Each rotor of a toy quadcopter is driven from below by a plastic gear, through an upright shaft. We need 200,000 of these shafts a year.

Heights are from the gear's lower face. The gear's bore is 1.93 mm and 3.2 mm long. Two bronze bushes with 2.0 mm bores sit at 3.5 to 5.5 and 14 to 16 mm. Above them a nylon collar carries the rotor. It starts at 16 mm, and its blind bore of 1.76 mm ends at 21.8 mm. The collar is pressed on last, after the shaft has gone up through the bushes, and must stop against the shaft's end. The gearbox floor is 1.45 mm below the gear.

The shaft turns at up to 5,700 rpm. It carries 0.4 N of lift upward and 15 mN m when the rotor is blocked. Neither gear nor collar may slip or creep off.

Lift tries to draw the shaft up out of the gear, so the lower end has a head, 3.2 across and 0.7 thick, that bears on the gear's face. It leaves 0.75 over the gearbox floor. A headed pin in this number is a job for cold heading from wire, and soft C10C steel upsets well.

The body is 1.97, which gives 0.03 clearance in the bushes and a 0.04 press in the gear. Above the upper bush it steps down to 1.8 for the collar. The tip can then be knurled and still pass through the 2.0 bushes without scratching them. The shaft is knurled under the gear too, so the torque does not hang on the press fit alone.

At the tip 15 mN m gives 16 × 15 / (π × 1.8³) = 13 MPa, which is little for steel. The end is square to stop the collar, with a small chamfer to lead it in. Nickel plating keeps off rust.

The part in FreeCAD (millimetres):

```python
"""Rotor shaft, head down. The gear's lower face, from which the brief counts heights, lies at z = -6.8."""

import FreeCAD as App
import Part
from FreeCAD import Vector

wheel_z = -6.8
shaft_d, shaft_tip_d, shaft_top_z, shaft_head_d, shaft_head_h = 1.97, 1.8, 15, 3.2, 0.7
collar_z = 9.2
shaft_profile = [(0, wheel_z - shaft_head_h), (shaft_head_d / 2 - 0.2, wheel_z - shaft_head_h), (shaft_head_d / 2, wheel_z - shaft_head_h + 0.2), (shaft_head_d / 2, wheel_z), (shaft_d / 2, wheel_z), (shaft_d / 2, collar_z), (shaft_tip_d / 2, collar_z + 0.25), (shaft_tip_d / 2, shaft_top_z - 0.3), (shaft_tip_d / 2 - 0.2, shaft_top_z), (0, shaft_top_z)]

# knurled under wheel and collar
points = [Vector(x, 0, z) for x, z in shaft_profile]
profile = Part.Face(Part.makePolygon(points + points[:1]))
shaft = profile.revolve(Vector(0, 0, 0), Vector(0, 0, 1), 360)

result = shaft
Part.show(result)
```
